In a drone's cargo release, an actuator turns two hook shafts through 60° by way of links. One lever on each shaft takes the link's pull. 80 a year.

Interfaces, from the shaft's axis with the hooks closed:

- Shaft: 6 mm, with a 2 mm cross hole that lies horizontal at the lever's mid-plane.
- Link: its pivot is 9 mm outboard and 15.6 mm below. The pivot is a shoulder screw with M3 thread, entering from the front.
- Spring: a light tension spring takes up play. Its anchor, also with M3 thread, is 7 mm inboard and 12.1 mm above.
- Axial room: 10 mm.

Loads: the actuator stalls at 3.2 N m on a 14 mm crank, so the link can pull 230 N. Allow 460 N for a hook that jams near the end of the stroke.

The release hangs in an open belly, in spray and dust. Lost motion between lever and shaft is not acceptable.

Both pivots lie on one slanting line through the shaft, 18 mm down it and 14 mm up it. The lever can therefore be a straight bar with a round hub, milled from one outline in 7075-T6 plate and anodised.

It is 6 mm thick, which gives the M3 pivot screws a full thread, and 9 mm wide. At the hub's edge 460 N acts on an arm of 11 mm. That makes 5.1 N m on 81 mm³, or 62 MPa.

The drive to the shaft is harder worked. A 2 mm spring pin goes right through the 14 mm hub and grips without play. The jam torque of 8.3 N m presses it on 4 mm of metal at each side with about 100 MPa, far below the alloy's yield. The pin itself is then at its shear limit of about 2.8 kN, so it would give first.

The bore is reamed to 6 mm. Fillets of 3 mm join arms and hub. The pin hole is drilled across in a jig, so that the lever stands at the right angle to the shaft.

The model, in build123d:

```python
"""Lever."""

import math
from build123d import *

SHAFT_D = 6
CROSS_PIN = 2
HOOK_T = 6
HOOK_SWING = 60
HUB_D = 14
LEVER_ARM = 18
LEVER_TAIL = 14
EYE_D = 9
LEVER_OUT = math.sin(math.radians(HOOK_SWING / 2))
LEVER_DOWN = math.cos(math.radians(HOOK_SWING / 2))


def rod(d, start, end):
    way = Vector(end) - Vector(start)
    return Solid.make_cylinder(d / 2, way.length, Plane(start, z_dir=way))


LEVER_EYES = [(LEVER_ARM * LEVER_OUT, -LEVER_ARM * LEVER_DOWN), (-LEVER_TAIL * LEVER_OUT, LEVER_TAIL * LEVER_DOWN)]


def lever_outline():
    with BuildSketch() as lever:
        SlotCenterPoint((Vector(LEVER_EYES[0]) + Vector(LEVER_EYES[1])) / 2, LEVER_EYES[0], EYE_D)
        Circle(HUB_D / 2)
        fillet(lever.vertices().filter_by(lambda v: abs(math.hypot(v.X, v.Y) - HUB_D / 2) < 0.01 and abs(v.Y) > 0.01), 3)
    return lever.face()


with BuildPart() as lever:
    extrude(lever_outline(), amount=HOOK_T / 2, both=True)
    Hole(SHAFT_D / 2)
    with Locations(*LEVER_EYES):
        Hole(1.5)
    add(rod(CROSS_PIN, (-HUB_D, 0, 0), (HUB_D, 0, 0)), mode=Mode.SUBTRACT)

result = lever.part
```
